Camera cars of 15.5 kg run on bought 176 mm tyres whose beads are clamped by screwed rings, without glue. The rim joins tyre and axle.

Datum: the tyre's middle plane, outward positive.

- Hub: hexagon 24 mm across flats, from 5 to 15 mm; the rim seats on its end.
- Axle: 12 mm, threaded from 19 mm to its end at 31 mm. The nut is 10 mm high, with a 26 mm flange.
- Tyre beads: 3 mm thick. The outer one sits on a radius of 56.5 mm and its ring's seat is at +33 mm; the inner one sits on 60.5 mm, with the seat at −31.5 mm.
- Rings: ten M2.5 screws each, on radii of 53 mm outside and 57 mm inside.
- Hub and links need a clear radius of 50 mm, from the inner edge to +5 mm.
- 6 N m of drive torque; stones and mud.
- 48 a year.

The tyre must be driven by its clamped beads alone. The rim therefore leaves 2.4 mm between each shoulder and its ring's seat. The 3 mm beads are squeezed by a fifth and grip by friction.

With shoulders at both ends and a dished disc inside, a mould would need slides. At 48 a year I sinter the rim in PA12, where undercuts are free.

The hexagonal socket is 24.3 mm across flats and 9.5 mm deep. The web over it is 6 mm thick. That puts the nut's seat at 21 mm, so that its full 10 mm lie on the axle, up to the end at 31 mm.

Six spokes dish outward from the web to the barrel, which keeps the space behind them free. They are hollowed from the back to save weight. The barrel has a 2.5 mm wall and thickens at both ends, where the ring screws get pilot holes 7.5 mm deep.

CAD program (FreeCAD, mm):

```python
"""Rim."""

from math import cos, radians, sin, sqrt, tan

import FreeCAD as App
import Part
from FreeCAD import Vector

X, Z = Vector(1, 0, 0), Vector(0, 0, 1)
ORIGIN = Vector(0, 0, 0)
PILOT = {2.5: 2.0, 3: 2.4, 4: 3.2}  # for thread-forming screws in nylon
FIT = 0.3
TRACK = 424
JOINT_X = 44  # from the car's middle to the inner joint of the wheel's drive shaft
REACH = 144  # from that joint to the kingpin
KINGPIN_X = JOINT_X + REACH
SPOKES = 6
BEAD_SCREWS = 10
OUTER_RING, INNER_RING = (48, 53, 59), (53, 57, 63)  # radii: inside, screws, outside
OUTER_FACE, INNER_FACE, OUTER_BEAD, INNER_BEAD = 33, -31.5, 56.5, 60.5
BEAD_ROOM = 2.4  # the rings squeeze the 3 mm beads by a fifth, and so drive the tyre
HEX_AF = 24
HEX_TO = 39
WEB_T = 6
AXLE_D = 12


def outline(points):
    """A closed figure through corners (u, v); a third number rounds that corner."""
    corners = [Vector(p[0], p[1], 0) for p in points]
    pieces = []  # the points of each corner: one if sharp, three on the arc if rounded
    for i, (u, v, *radius) in enumerate(points):
        corner = corners[i]
        if radius:
            r = radius[0]
            back = (corners[i - 1] - corner).normalize()
            ahead = (corners[(i + 1) % len(corners)] - corner).normalize()
            half = back.getAngle(ahead) / 2
            inward = (back + ahead).normalize()
            pieces.append([corner + back * (r / tan(half)),
                           corner + inward * (r / sin(half) - r),
                           corner + ahead * (r / tan(half))])
        else:
            pieces.append([corner])
    edges = []
    for i, piece in enumerate(pieces):
        if len(piece) == 3:
            edges.append(Part.Arc(*piece).toShape())
        following = pieces[(i + 1) % len(pieces)]
        edges.append(Part.LineSegment(piece[-1], following[0]).toShape())
    return Part.Face(Part.Wire(edges))


def both(points):
    """A half outline, followed by its mirror image about the v axis."""
    return [*points, *[(-u, *rest) for u, *rest in reversed(points) if u]]


def section(points):
    """The half section (radius, z) of a piece that is round about z."""
    return outline(points).rotated(ORIGIN, X, 90)


def hole(at, way, d, depth):
    return Part.makeCylinder(d / 2, depth, at, way)


def circle_of(radius, count, start=0):
    return [(radius * cos(radians(start + k * 360 / count)), radius * sin(radians(start + k * 360 / count))) for k in range(count)]


def hexagon(af, start=0):
    return circle_of(af / sqrt(3), 6, start)


WHEEL_X = TRACK / 2 - KINGPIN_X  # the tyre's middle plane, from the kingpin

hub = HEX_TO - WHEEL_X
barrel = [(OUTER_RING[0], OUTER_FACE), (OUTER_BEAD, OUTER_FACE), (OUTER_BEAD, OUTER_FACE - BEAD_ROOM), (61, OUTER_FACE - BEAD_ROOM), (61, OUTER_FACE - 5), (57, OUTER_FACE - 7), (57, -22),
          (64, INNER_FACE + 5), (64, INNER_FACE + BEAD_ROOM), (INNER_BEAD, INNER_FACE + BEAD_ROOM), (INNER_BEAD, INNER_FACE), (INNER_RING[0], INNER_FACE), (INNER_RING[0], -22), (54.5, -19), (54.5, 17), (OUTER_RING[0], 23)]

rim = section([(0, hub + WEB_T), (16, hub + WEB_T), (30, hub + 5, 20), (50, OUTER_FACE - 3), (56, 20), (34, 9, 20), (17, hub - 9.5), (0, hub - 9.5)]).revolve(ORIGIN, Z, 360)

window = outline(both([(0, 19.5, 3), (17, 46, 3), (0, 58)])).extrude(Z * OUTER_FACE)
pocket = outline([(21, -5, 1.5), (47, -7.5, 1.5), (47, 7.5, 1.5), (21, 5, 1.5)]).extrude(Z * (hub + 1))
for k in range(SPOKES):
    turn = k * 360 / SPOKES
    rim = rim.cut(window.rotated(ORIGIN, Z, turn))
    rim = rim.cut(pocket.rotated(ORIGIN, Z, turn))

rim = rim.fuse(section(barrel).revolve(ORIGIN, Z, 360)).removeSplitter()
rim = rim.cut(outline(hexagon(HEX_AF + FIT, 30)).extrude(Z * hub))
rim = rim.cut(hole(ORIGIN, Z, AXLE_D + FIT, OUTER_FACE))

screws = []
for ring, face, way in ((OUTER_RING, OUTER_FACE, Z * -1), (INNER_RING, INNER_FACE, Z)):
    for x, y in circle_of(ring[1], BEAD_SCREWS):
        screws.append(hole(Vector(x, y, face), way, PILOT[2.5], 7.5))
rim = rim.cut(screws)

result = rim.removeSplitter()
Part.show(result)
```
